- Two of these hold down a 24 kg battery in a tracked robot, and carry the electronics tray above it.
- Datum: the floor, at the middle of the battery's length.
- Battery: 300 mm long and 125 mm high. Each strap crosses it lengthwise.
- A 6 mm pad of solid rubber, 220 mm long and 30 mm wide, lies on top and should be squeezed by 1 mm.
- M6 studs stand on the floor 172 mm ahead of and behind the middle. They are welded and may be off by 1 mm. Each has a flange at its foot, 7.5 mm across and 1 mm high.
- The tray and its units weigh about 4 kg. They stand on rubber mounts with M4 threads, two on each strap, 126 mm either side of the middle.
- Jolts of 3 g in any direction.
- Needed: 120 a year.

A hat-shaped strip follows the battery: S235, 3 × 30 mm, laser-cut and bent four times with an inside radius of 3.

The crown's underside lies 130 mm above the floor, against 131 for battery and pad. This does not squeeze a 220 mm pad by 1 mm: over its whole length that would take about 4 kN, and a few hundred newtons already bow the crown by as much. The pad's designer is therefore asked for two pieces instead, 10 mm long and 30 mm wide, of the same 6 mm rubber, centred 137 mm either side of the middle. Each takes its squeeze at about 180 N, so near the legs that the crown hardly bows. The legs clear the battery by 0.2 mm at each end, so they also keep it from sliding lengthwise.

The feet have 10 mm holes, which leave 1.25 mm round the studs' flanges. Holes of 8.5 mm would leave only 0.5 mm, and a stud that is off by 1 mm would keep the foot off the floor. Washers 18 mm across cover the holes. Two 4.5 mm holes in the crown take the tray's mounts.

At 3 g upward the battery and the tray pull with 28 × 29.4 = 823 N, or 206 N at each foot. The 18 mm washer starts about 11 mm from the leg, so the foot bends with 2.3 N·m. Its section modulus is 45 mm³, and the stress is 51 MPa.

The crown bends more. With the 220 mm pad it bows off the pad's middle, and the battery presses at the pad's ends, 42 mm from the legs. Taken as hinged at the legs, the crown bends with 176 N × 42 mm from the battery and 29 N × 26 mm from a tray mount, together 8.1 N·m, or 180 MPa. With the two short pads the battery's lever is 15 mm, which gives 3.4 N·m. This also acts at the mounts' holes, which leave a section modulus of 38 mm³, so the stress there is 89 MPa. S235 yields at 235 MPa.

The model, in build123d:

```python
"""Battery strap."""

import math
from build123d import *

CLEAR = {3: 3.4, 4: 4.5, 5: 5.5, 6: 6.6, 8: 9, 10: 11, 12: 13}
SQUEEZE = 0.5  # half the squeeze of the two short pads
COVER_T, COVER_R = 3, 3  # sheet and inside bend radius of covers and brackets
BATTERY_X, BATTERY = 268, (300, 370, 125)
STRAP_WIDTH = 30
STRAP_FOOT = 28
PAD_T = 6
STRAP_H = BATTERY[2] + PAD_T - 2 * SQUEEZE
BUFFER_X = (142, 394)
LOW = (Align.CENTER, Align.CENTER, Align.MIN)
CUT = Mode.SUBTRACT


def polar(start, length, angle):
    return (start[0] + length * math.cos(math.radians(angle)), start[1] + length * math.sin(math.radians(angle)))


def heading(a, b):
    return math.degrees(math.atan2(b[1] - a[1], b[0] - a[0]))


def circle_of(pcd, count, start=0):
    return [polar((0, 0), pcd / 2, start + 360 * k / count) for k in range(count)]


def rod(d, z0, z1, at=((0, 0),), on=Plane.XY, mode=Mode.ADD):
    with Locations(*[on.location * Pos(x, y, z0) for x, y in at]):
        Cylinder(d / 2, z1 - z0, align=LOW, mode=mode)


def outline_of(points):
    """A polygon whose face looks up, whichever way round its points go."""
    area = sum(a[0] * b[1] - a[1] * b[0] for a, b in zip(points, [*points[1:], points[0]]))
    Polygon(*(points if area > 0 else points[::-1]), align=None)


def folded(points, t, r, on):
    """The section of bent sheet: one face runs through the points, and the metal lies to the left of it."""
    ways = [heading(a, b) for a, b in zip(points, points[1:])]
    turns = [0, *((b - a + 180) % 360 - 180 for a, b in zip(ways, ways[1:])), 0]
    other = [polar(p, t / math.cos(math.radians(turn / 2)), way + turn / 2 + 90) for p, way, turn in zip(points, [ways[0], *ways], turns)]
    with BuildSketch(on) as section:
        outline_of([*points, *other[::-1]])
        for p, q, turn in list(zip(points, other, turns))[1:-1]:
            for corner, radius in ((q, r), (p, r + t)) if turn > 0 else ((p, r), (q, r + t)):
                fillet(section.vertices().sort_by_distance((*corner, 0))[0], radius)
    return section.sketch


def strap_screws():
    return BATTERY[0] + 2 * (STRAP_FOOT - 6)


half = BATTERY[0] / 2 + 0.2
with BuildPart() as strap:
    line = [(-half - STRAP_FOOT - 3, 0), (-half, 0), (-half, STRAP_H), (half, STRAP_H), (half, 0), (half + STRAP_FOOT + 3, 0)]
    extrude(folded(line, COVER_T, COVER_R, Plane.XZ), STRAP_WIDTH / 2, both=True)
    rod(10, 0, COVER_T, circle_of(strap_screws(), 2), mode=CUT)  # clears the flange of a weld stud that is off by 1
    rod(CLEAR[4], STRAP_H, STRAP_H + COVER_T, [(x - BATTERY_X, 0) for x in BUFFER_X], mode=CUT)

result = strap.part
```
